A toothed belt on each axis of a small robot turns round an idler. The part asked for here holds that idler and lets a fitter tighten the belt. Datum: idler axis on the housing floor, x away from the motor, mm.
- Idler: 18 wide, from z 3 to 21, toothed surface 18.3 and flanges 24 in diameter, with a 0.5 shim at each end, on a pin 5 in diameter and 24 long.
- It must slide on the floor between ribs at y ±20, with 6 of adjustment. The upright axis has only the rib at y +20; on the other side its floor is open as far as y −28.
- Two M4 locking screws with 9 mm washers enter the floor at (23, ±13).
- An M4 tension screw pulls along x at z 12, from beyond the idler.
- A saddle passes overhead at z 25.
- A new belt, 15 wide and 2.4 thick, must thread round the idler with the pin in place.
- Load from the two belt strands: up to 420 N toward the motor.
- Yearly need: 900.

The pull passes from the pin to a screw on the same level, so a fork with the screw in its root loads both legs equally. I mill it from a 6061-T6 block in three set-ups; at 900 a year with no tooling, that is enough.

The throat is 19 mm high, which takes idler and shims. It ends 13.5 mm behind the pin, leaving 4.3 mm behind the toothed surface for threading a belt. Each leg is 2.5 mm thick and 14 mm wide. At the pin hole it carries 210 / ((14 − 5) × 2.5) = 9 MPa.

The pin hole is reamed 0.03 mm under size, to grip the pin, before the throat is opened, so both legs line up. Two ears, 6 mm thick, have slots that give the 6 mm of adjustment. They span 39 mm, so the ribs guide the fork with 0.5 mm each side. On the upright axis the one rib guides it together with the locking screws, which have 0.25 mm each side in their slots. The tension thread is 18.5 mm long. At 24 mm high the fork clears the saddle by 1 mm.

The model, in CadQuery:

```python
"""Fork. Carries the idler; slides between the rail ribs to tension the belt."""

import cadquery as cq

CLEARANCE = {3: 3.4, 4: 4.5, 5: 5.5, 6: 6.6}
LEAD_IN = 0.3
PIN_GRIP = 0.03
BELT_MID = 12
TROUGH = 20
FORK_W, FORK_H, FORK_LEG, FORK_THROAT, FORK_L, FORK_EAR = 14, 24, 2.5, 13.5, 32, 6
FORK_SLOTS, FORK_TRAVEL = [(23, -13), (23, 13)], 6
BEARING_BORE = 5

ear = TROUGH - 0.5
half = [(-FORK_W / 2, FORK_W / 2), (FORK_THROAT, FORK_W / 2), (FORK_THROAT, ear), (FORK_L, ear)]
corners = half + [(x, -y) for x, y in reversed(half)]

fork = (
    cq.Workplane("XY")
    .polyline(corners)
    .close()
    .extrude(FORK_H)
    .edges("|Z and <X")
    .fillet(5)
    .edges("|Z and (<Y or >Y)")
    .fillet(1)
    .edges("|Z")
    .edges(
        cq.selectors.BoxSelector(
            (FORK_THROAT - 0.5, -FORK_W / 2 - 0.5, 0),
            (FORK_THROAT + 0.5, FORK_W / 2 + 0.5, FORK_H),
        )
    )
    .fillet(7.5)
)

# room above the ears
above_ear = (
    cq.Workplane("XY")
    .box(FORK_W + FORK_L, TROUGH - FORK_W / 2, FORK_H - FORK_EAR, centered=False)
    .translate((-FORK_W, FORK_W / 2, FORK_EAR))
)
fork = fork.cut(above_ear).cut(above_ear.mirror("XZ"))

# throat between the legs
throat = (
    cq.Workplane("XY")
    .box(FORK_W + FORK_THROAT, 2 * TROUGH, FORK_H - 2 * FORK_LEG, centered=(False, True, False))
    .translate((-FORK_W, 0, FORK_LEG))
)
fork = fork.cut(throat)

# travel slots
slots = (
    cq.Workplane("XY")
    .pushPoints(FORK_SLOTS)
    .slot2D(FORK_TRAVEL + CLEARANCE[4], CLEARANCE[4])
    .extrude(FORK_EAR)
)
fork = fork.cut(slots)

# reamed pin hole with its lead-in
pin_d = BEARING_BORE - PIN_GRIP
fork = fork.copyWorkplane(cq.Workplane("XY", origin=(0, 0, FORK_H))).cskHole(pin_d, pin_d + 2 * LEAD_IN, 90)

# M4 tapped hole for the tension screw
fork = fork.copyWorkplane(cq.Workplane("YZ", origin=(FORK_L, 0, BELT_MID))).hole(4, FORK_L - FORK_THROAT)

result = fork
```
